Grippers bolt to this part, the very end of a 7 kg robot arm, on an ISO 9409-1-50-4-M6 face. Measure from that face, with angles counterclockwise as seen from the arm's side. At 28.5 mm it meets a Ø75 ring that has a pilot Ø53.96 by 1.5 mm, twelve M3 countersunk screws on Ø62 from 15° on, reaching 6.1 mm in, and a 3 mm dowel at 0° on that circle.

A round circuit board, Ø52, goes inside from the ring's end. Its underside lies at 14.5 mm on three 0.5 mm washers, with M2.5 screws on Ø45.5 at 0°, 120° and 240°. Solder joints need about 2.5 mm below it, also round two plug pins 18.7 mm out at −60°. An M8 x 0.5 panel socket looks out at 180°, 22 mm from the face. The load's centre is up to 50 mm out; braking can add 44 Nm of twist. Splashes are likely. 1,000 a year.

The standard settles the front: an Ø63 spigot 7 mm long, an Ø31.5 recess 8 mm deep, four M6 threads 6 mm deep on Ø50 and a 6 mm dowel hole. What remains is to fit the board behind it.

An Ø54 bore from the back ends in a shelf at 14 mm, which carries the board on its washers. Inside the shelf an Ø40 well, 3 mm deep, clears the solder joints and leaves a 3 mm floor over the front recess. The plug's pins come close to the well's edge, so an Ø12 relief of the same depth surrounds them.

The wall round the bore is 10.5 mm thick, enough for the M3 threads on Ø62 and for the socket's thread. A flat 1 mm deep gives the socket's gasket an even seat. The back face meets the ring metal on metal, and splashes would creep through a dry seam to the board. So the whole face gets a thin film of liquid gasket before the ring is screwed on, unbroken between the bore and the screw holes, since these pass through the ring and could let water in too.

Nearly every surface is round about one axis. The part is turned from 6061 bar, then milled, drilled, tapped and anodised.

The part in build123d (millimetres):

```python
"""Tool body. Its front face lies at z = 0, and z points toward the arm.

TOOL_LEDGE, the 83 in TOOL_WELL and TOOL_SOCKET_AT count from a point in the last joint, TOOL_FACE behind that face.
"""

import math
from functools import cache
from build123d import *

TOOL_FACE = 94
PITCH = {2: 0.4, 2.5: 0.45, 3: 0.5, 4: 0.7, 6: 1.0, 8: 0.5}  # M8 is the tool socket's panel thread
TUBE_PLAY = 0.04
WASHER = {2.5: (2.7, 6, 0.5), 3: (3.2, 7, 0.5), 4: (4.3, 9, 0.8)}  # nylon: bore, outside, thickness
PIN = (3, 8)  # the dowel that clocks the tool body to the ring: across, long
LEAD_IN = 0.4
GEAR_SINK = 1
O_RING_GAP = 1.2
SPLINE_PILOT = 1.5
SEAL_WIDTH = 4
LEDGE = 1.5
BUSH_GRIP = 2.5
STOP_NECK = (5, 17.3)
STAR_LEVEL = 15
STAR_THICK = 1.5
STAR_GAP = 0.7
CLUTCH_PLATE = 1
LINING = 0.8
LINING_LEVELS = (STAR_LEVEL - LINING, STAR_LEVEL + STAR_THICK)
PLATE_LEVELS = (LINING_LEVELS[0] - CLUTCH_PLATE, LINING_LEVELS[1] + LINING)
SPACER, BOARD = 25, 1.6
READER = (5, 6, 2)
READER_GAP = 0.6
OUTPUT_DISC = 1.4
OUTPUT_HUB = 3
TUBE_STEP = 0.4
POWER_PINS = (5.7, 1.7)


class Module:
    """The sizes of one joint module. The tool body uses only mate, recess and coupling_circle."""

    def __init__(m, **sizes):
        vars(m).update(sizes)
        m.gear_face = GEAR_SINK - m.end
        m.gear_seat = m.gear_face + m.gear_length
        m.spline_face = m.gear_face - m.spline_length
        m.flange_face = -m.mate - m.recess
        m.flange_height = m.spline_face + SPLINE_PILOT - m.flange_face
        m.carrier_height = m.gear_face + m.mate - m.spanner_gap
        m.web_top = m.gear_seat + O_RING_GAP + m.wall
        m.front_bearing = m.gear_seat + 1
        m.ledge = m.front_bearing + m.bearing[2]
        m.snap_level = m.front_bearing - m.snap_ring[1]
        m.seal_floor = m.snap_level - LEDGE
        m.hub_end = m.seal_floor - SEAL_WIDTH - 0.5
        m.wave_face = m.spline_face + 2.5
        m.wave_floor = m.wave_face + m.wave_screw[0] + 0.5
        m.shaft_front = m.wave_floor + m.wave_screw[1] / 2
        m.rear_bearing = m.plate_seat - m.plate_pilot + 0.5
        m.deck = m.plate_seat + m.plate_thick
        m.board_level = m.deck + SPACER
        m.shaft_rear = m.board_level - READER[2] - READER_GAP
        m.output_disc = m.board_level + BOARD + READER[2] + READER_GAP
        m.clip_level = m.deck + PLATE_LEVELS[1] + CLUTCH_PLATE
        m.clip_top = m.clip_level + m.clip[1]
        m.tube_d = m.tube[0] - TUBE_PLAY
        m.tube_seat = m.tube[0] - TUBE_STEP
        m.tube_rear = m.output_disc + OUTPUT_DISC + OUTPUT_HUB + BUSH_GRIP + 0.2
        m.star_tip = m.solenoid_at - STOP_NECK[0] / 2 - STAR_GAP
        m.motor_row = m.motor_plug_at[1] + m.motor_plug[0] / 2 - 2.5
        m.gear_angles = [(k + 0.5) * 360 / m.gear_screws for k in range(m.gear_screws)]
        m.plate_angles = [side * (180 / m.gear_screws + quarter) % 360 for side in (1, -1) for quarter in (0, 90)]


SMALL = Module(
    name="Small", radius=38.5, branch=37.5, blend=2, end=44, mate=54.5, face=48, rim=30.5, top=59,
    crease=(-24, -40.5, 0.6), band=4.5, band_radius=37.7,
    cap_wall=2.2, cap_roof=2.2, cap_edge=3, cap_circle=62, cap_angles=[60, 180, 300], cap_well=8, cap_floor=56.5, standoff=40,
    locating_screw=(2.5, 8),
    wall=3, rib=2.2, boss=6.2, screw=3, recess=5, flange_d=71, coupling_circle=62, coupling_screw=12, keyhole=6.8,
    spanner_gap=4.7, carrier_d=72.1, carrier_sink=3.9, output_seal=56,
    ratio=100, gear_d=70, gear_length=16.5, gear_circle=64, gear_screws=8, gear_screw=25, o_ring=56,  # size 14 hat gear
    spline_d=50, spline_length=7, spline_pilot=38, spline_circle=44, spline_screws=8, spline_screw=12,
    wave_d=35, wave_circle=13, wave_screw=(2, 8),
    bearing=(17, 26, 5), snap_ring=(27, 1.2, 1.75), shaft_seal=28, shaft_bore=9, shoulder_d=19.4, magnet_seat=21, shaft_end=16, flats=14.5,
    bearing_spring=(21.2, 25.4, 0.3),
    stator_d=50, stator_bore=31, stack=14, stack_level=-14, winding=5,
    plate_seat=8, plate_pilot=2.5, plate_thick=6, plate_d=70, plate_circle=59, plate_screw=12, lead_hole=(20.5, 7),
    clutch_d=25, shim=(17, 24), clutch_spring=(16.5, 22, 0.25), star_arm=(4, 2), clip=(15.2, 1, 2.2, 3.7),
    tube=(8, 6), tube_bearing=(8, 12, 3.5), hub_d=27, hub_boss=12, hub_circle=18.5,
    solenoid_at=20.5, motor_disc=28, output_disc_d=22, board_d=68, spacer_circle=56, spacer_angles=[40, 140, 220, 320],
    way=32, power_wire=1.6, motor_wire=1.4, slack_loop=8.5, brake_plug_at=(-8, 26.5),
    terminal=(7.6, 7, 9), terminal_at=[(22, 0, 0), (-22.5, -3, 90)],
    can_at=[(22.5, -9, 22), (-14.2, -6, 100)], motor_plug=(14, 12, 5.5), motor_plug_at=(0, -20.5, -90), motor_pins=(3.5, 1.8),  # MR30
)
TOOL_D, TOOL_SPIGOT, TOOL_RECESS = 75, (63, 7), (31.5, 8)
TOOL_CIRCLE, TOOL_THREAD, TOOL_DOWEL = 50, (6, 6), (6, 6)
TOOL_SOCKET_AT = 72
TOOL_FLAT = (36.5, 12)
ADAPTER = 11
ADAPTER_SCREWS = 12
TOOL_BORE, TOOL_LEDGE, TOOL_WELL = 54, 80, (40, 83)
TOOL_BOARD_CIRCLE = 45.5
TOOL_BOARD_ANGLES = [0, 120, 240]
TOOL_PLUG_ANGLES = (-60, 60)
TOOL_PLUG_AT = 13
TOOL_RELIEF = 12  # in the shelf, round the power plug's pins
TOOL_BODY = TOOL_FACE - SMALL.mate - ADAPTER  # the back face; liquid gasket seals it to the ring


def tan(degrees):
    return math.tan(math.radians(degrees))


def polar(radius, degrees):
    return radius * math.cos(math.radians(degrees)), radius * math.sin(math.radians(degrees))


def circle_of(diameter, angles):
    return [polar(diameter / 2, a) for a in angles]


def evenly(count, first=0):
    return [first + k * 360 / count for k in range(count)]


def chamfered(corners):
    """The outline through corners (r, z); a third number chamfers that corner."""
    outline = []
    for k, (r, z, *size) in enumerate(corners):
        for other in (corners[k - 1], corners[(k + 1) % len(corners)]) if size else ():
            share = size[0] / math.dist((r, z), other[:2])
            outline.append((r + (other[0] - r) * share, z + (other[1] - z) * share))
        outline += [] if size else [(r, z)]
    return outline


def section(corners):
    """Half the section of a round piece."""
    with BuildSketch(Plane.XZ) as sketch:
        with BuildLine():
            Polyline(*chamfered(corners), close=True)
        make_face()
    return sketch.sketch


def turned(corners):
    with BuildPart() as part:
        revolve(section(corners), Axis.Z)
    return part.part


def tap_drill(size, depth):
    """Diameter and depth of the hole for a thread of that depth."""
    return size - PITCH[size], depth + 1.6 * PITCH[size]


def thread_depth(size, engaged):
    return round(engaged + 1.6 * PITCH[size], 1)


@cache
def blind_hole(diameter, depth):
    return turned([(0, 0), (diameter / 2, 0), (diameter / 2, -depth), (0, -depth - diameter / 2 / tan(59))])


@cache
def tapped_hole(size, depth):
    core, drilled = tap_drill(size, depth)
    return turned([(0, 0), (size / 2, 0), (size / 2, -depth), (core / 2, -depth), (core / 2, -drilled), (0, -drilled - core / 2 / tan(59))])


ADAPTER_HOLES = circle_of(SMALL.coupling_circle, evenly(ADAPTER_SCREWS, 180 / ADAPTER_SCREWS))
ADAPTER_PIN = (SMALL.coupling_circle / 2, 0)
ADAPTER_THREAD = thread_depth(3, 12.1 - (ADAPTER - SMALL.recess))
TOOL_SHELF = TOOL_FACE - TOOL_LEDGE
TOOL_PROFILE = [(0, TOOL_RECESS[1]), (TOOL_RECESS[0] / 2, TOOL_RECESS[1]), (TOOL_RECESS[0] / 2, 0, 0.8), ((TOOL_SPIGOT[0] - 0.02) / 2, 0, 0.5), ((TOOL_SPIGOT[0] - 0.02) / 2, TOOL_SPIGOT[1]),
                (TOOL_D / 2, TOOL_SPIGOT[1], 0.5), (TOOL_D / 2, TOOL_BODY), (TOOL_BORE / 2, TOOL_BODY, LEAD_IN), (TOOL_BORE / 2, TOOL_SHELF), (TOOL_WELL[0] / 2, TOOL_SHELF),
                (TOOL_WELL[0] / 2, TOOL_FACE - TOOL_WELL[1]), (0, TOOL_FACE - TOOL_WELL[1])]
TOOL_SOCKET = Location(Plane((-TOOL_FLAT[0], 0, TOOL_FACE - TOOL_SOCKET_AT), x_dir=(0, 0, 1), z_dir=(-1, 0, 0)))
TOOL_BOLTS = circle_of(TOOL_CIRCLE, evenly(4, 45))
TOOL_BOARD_SCREWS = circle_of(TOOL_BOARD_CIRCLE, TOOL_BOARD_ANGLES)
TOOL_BOARD_THREAD = thread_depth(2.5, 6 - BOARD - WASHER[2.5][2])
TOOL_RELIEF_AT = polar(TOOL_PLUG_AT + POWER_PINS[0], TOOL_PLUG_ANGLES[0])

with BuildPart() as part:
    revolve(section(TOOL_PROFILE), Axis.Z)
    with Locations(*[Pos(x, y, 0) * Rot(180, 0, 0) for x, y in TOOL_BOLTS]):
        add(tapped_hole(*TOOL_THREAD), mode=Mode.SUBTRACT)
    with Locations(Pos(-TOOL_CIRCLE / 2, 0, 0) * Rot(180, 0, 0)):
        add(blind_hole(TOOL_DOWEL[0], TOOL_DOWEL[1] + 0.6), mode=Mode.SUBTRACT)
    with Locations(*[(x, y, TOOL_BODY) for x, y in ADAPTER_HOLES]):
        add(tapped_hole(3, ADAPTER_THREAD), mode=Mode.SUBTRACT)
    with Locations((*ADAPTER_PIN, TOOL_BODY)):
        add(blind_hole(PIN[0], PIN[1] / 2 + 0.6), mode=Mode.SUBTRACT)
    with Locations(*[(x, y, TOOL_SHELF) for x, y in TOOL_BOARD_SCREWS]):
        add(tapped_hole(2.5, TOOL_BOARD_THREAD), mode=Mode.SUBTRACT)
    with Locations((*TOOL_RELIEF_AT, TOOL_SHELF)):
        Hole(TOOL_RELIEF / 2, TOOL_WELL[1] - TOOL_LEDGE)
    with Locations(TOOL_SOCKET):
        Box(TOOL_FLAT[1], TOOL_D / 2, 2, align=(Align.CENTER, Align.CENTER, Align.MIN), mode=Mode.SUBTRACT)
        Hole(8 / 2, TOOL_FLAT[0] - TOOL_BORE / 2 + 1)

result = part.part
```
